Design the hub that joins two folding blades to a lift motor. Datum: the centre of the motor's flat top.

- Motor: four M5 threads at (±9.5, ±14.5) mm. The shaft's head, 20 mm across and 3 mm high, stands up at the centre.
- Blades: they pivot 36 mm either side of the axis. Each root is 31 mm across and 12 mm thick, with a 1.6 mm washer below it and 5.4 mm of washers and springs above.
- A 3 mm clamp plate lies over both roots and takes the bolts' heads. The same four M5 screws hold it.
- Pivot bolts: 8 mm shoulder, 30 mm long, then 11 mm of M6 thread with a 1.6 mm washer and 7 mm nut. The nut is tightened on the shoulder's end.

At 2,400 rpm each blade pulls outward with about 3.2 kN, and the rotor lifts 257 N. Both blades must run in one track. Yearly need: 80,000.

A blade pulling 3.2 kN on a pin held at one end would bend it badly, so hub and clamp plate hold each pin between them. A central block, 30 × 40 mm, rises 44 mm from the motor to the plate; it sets the gap for the roots and stops the blades from swinging into the middle.

The blade seats stand 25 mm above the motor. Below them 8 mm of hub grips the pin, which puts the nut's seat at the shoulder's end and leaves 6 mm under the bolt's end. The grip bears about 1.6 kN / (8 × 8 mm) = 25 MPa.

At this volume I die-cast it in A380, parted at the arms' upper face and cored from above and below. Cast faces are not true enough for tracking. So foot, shaft pilot, the block's top, blade seats, nut seats and pivot holes are machined, with 0.5 mm of stock on the faces.

The part in FreeCAD (millimetres):

```python
"""Rotor hub. Z runs up the motor's axis, and the motor's flat top, the brief's datum, lies at Z = 91."""

import math
import FreeCAD as App
import Part
from FreeCAD import Vector

SIDES = (1, -1)  # left, right
BELL_TOP = 91
FACING = 0.5  # stock on cast faces that are machined
SHAFT_HEAD = (20, 3)
BLADE_PIVOT = 36
HUB_SEAT, HUB_PLATE = 116, 6
HUB_BLOCK = (30, 40)
HUB_SCREWS = [(x, y) for x in (-9.5, 9.5) for y in (-14.5, 14.5)]
ROOT_T = 12
WASHER_T = 1.6
CLAMP_T = 3
BLADE_SPRING_H = 2.2  # two disc springs under the clamp, 2.5 high when free, keep the pivot's friction with 600 N
BLADE_SHOULDER = 30  # ISO 7379; the nut is tightened on its end
CLAMP_Z = HUB_SEAT + 3 * WASHER_T + ROOT_T + BLADE_SPRING_H
BLADE_NUT_SEAT = CLAMP_Z + CLAMP_T - BLADE_SHOULDER
CLAMP_OUTLINE = [(-51, -13, 11), (-15, -22, 20), (15, -22, 20), (51, -13, 11), (51, 13, 11), (15, 22, 20), (-15, 22, 20), (-51, 13, 11)]


def tan(angle):
    return math.tan(math.radians(angle))


def rect(w, h, r):
    return [(-w / 2, -h / 2, r), (w / 2, -h / 2, r), (w / 2, h / 2, r), (-w / 2, h / 2, r)]


def outline(corners, z, inset=0):
    """A closed wire at z through convex, counterclockwise corners (x, y, radius), moved inward by inset."""
    spots = [Vector(x, y, z) for x, y, r in corners]
    turns = []
    for k, spot in enumerate(spots):
        come = (spot - spots[k - 1]).normalize()
        go = (spots[(k + 1) % len(spots)] - spot).normalize()
        bend = come.getAngle(go)
        inward = Vector(0, 0, 1).cross(come + go).normalize()
        here = spot + inward * (inset / math.cos(bend / 2))
        radius = corners[k][2] - inset
        reach = radius * math.tan(bend / 2)
        turns.append((here - come * reach, here + inward * (radius / math.cos(bend / 2) - radius), here + go * reach))
    edges = []
    for turn, following in zip(turns, turns[1:] + turns[:1]):
        edges.append(Part.Arc(*turn).toShape())
        edges.append(Part.LineSegment(turn[2], following[0]).toShape())
    return Part.Wire(edges)


def tapered(corners, z0, z1, draft=1, inset=0):
    """The outline drawn from z0 to z1, narrowing by the draft."""
    end_inset = inset + abs(z1 - z0) * tan(draft)
    return Part.makeLoft([outline(corners, z0, inset), outline(corners, z1, end_inset)], True, True)


def boss(d, z0, z1, spots=((0, 0),), draft=1):
    height, axis = abs(z1 - z0), Vector(0, 0, z1 - z0)
    return [Part.makeCone(d / 2, d / 2 - height * tan(draft), height, Vector(x, y, z0), axis) for x, y in spots]


def hole(d, z0, z1, spots=((0, 0),), draft=1):
    """A hole that is d across at z0 and opens by the draft toward z1."""
    return boss(d, z0, z1, spots, -draft)


HUB_PIVOTS = [(s * BLADE_PIVOT, 0) for s in SIDES]


def make_rotor_hub():
    parting, foot, top = HUB_SEAT - FACING, BELL_TOP, CLAMP_Z
    block = rect(*HUB_BLOCK, 5)
    hub = tapered(CLAMP_OUTLINE, parting, parting - HUB_PLATE, 1.2)
    hub = hub.fuse(tapered(block, parting - 1, foot, 1, -1))
    hub = hub.fuse(tapered(block, parting, top, 1.2))  # spaces the clamp and stops the blades
    for z in (HUB_SEAT, BLADE_NUT_SEAT):
        for pad in boss(18, parting, z, HUB_PIVOTS, 3):
            hub = hub.fuse(pad)
    hub = hub.removeSplitter()

    cuts = []
    for z in (foot, top):
        cuts += hole(SHAFT_HEAD[0] - 2.6, parting, z, draft=2)
        cuts += hole(5.3, parting, z, HUB_SCREWS, 1.5)
        cuts.append(tapered(rect(7.5, 33, 3), z, parting + math.copysign(2, z - parting), 2))
    cuts.append(Part.makeCylinder(SHAFT_HEAD[0] / 2, SHAFT_HEAD[1] + 1, Vector(0, 0, foot)))  # pilots on the shaft's head
    for x, y in HUB_PIVOTS:
        cuts.append(Part.makeCylinder(4, HUB_SEAT - BLADE_NUT_SEAT, Vector(x, y, BLADE_NUT_SEAT)))
    for tool in cuts:
        hub = hub.cut(tool)
    return hub.removeSplitter()


result = make_rotor_hub()
Part.show(result)
```
